Each arm of our spraying drone is a 35 mm tube that ends inside the hub. We need the lower half of the clamp that holds this inner end.

Take the tube's axis as datum. The hub's bottom plate, 2.5 mm thick, has its inner face 22.5 mm below. It has two 3.4 mm holes, 22 mm to each side of the axis. The upper clamp half has holes at the same places for long screws driven from above, and its parting face lies 0.25 mm above the axis. The two halves must grip the tube before they meet.

At full thrust the tube presses down on your part with about 1.5 kN; a hard landing reverses the direction. The tube's end lies 9 mm inboard of the clamp's centre, and the next fitting starts 37 mm outboard. 240 a year, in a damp bay.

The load goes straight down into the plate, so a solid block under the tube does the job. I cut it on the laser from 10 mm 6061 plate, which gives the half-round seat and the outline in one pass. It is then drilled edgewise and anodised.

The block is 52 mm wide, which leaves 8.5 mm beside the tube for the screws, and 5 mm of metal under it. At 10 mm thick it stays 4 mm inside the tube's end.

Its top face stops 0.25 mm below the axis. With the upper half that leaves a 0.5 mm gap, so the screws close on the tube and not on the block.

One M3 hole runs right through each side, tapped from both ends. The short screw from below and the long one from above share it.

The model, in CadQuery:

```python
"""Root saddle, lying flat: the tube's axis is z, and the bottom plate bears on its -y edge."""

import cadquery as cq

GAP = 45  # between the plates
TUBE_D = 35
SADDLE_W = 52
SADDLE_T = 10
SADDLE_BOLTS = 44
SADDLE_SPLIT = 0.25

bolt_hole = 3

half = (
    cq.Workplane("XY", origin=(0, -GAP / 2, 0))
    .box(SADDLE_W, GAP / 2 - SADDLE_SPLIT, SADDLE_T, centered=(True, False, True))
    .edges("|Z and <Y")
    .fillet(1)
)

tube = cq.Workplane("XY").circle(TUBE_D / 2).extrude(SADDLE_T / 2, both=True)
bolts = (
    cq.Workplane("XZ")
    .pushPoints([(-SADDLE_BOLTS / 2, 0), (SADDLE_BOLTS / 2, 0)])
    .circle(bolt_hole / 2)
    .extrude(GAP / 2)
)

result = half.cut(tube).cut(bolts)
```
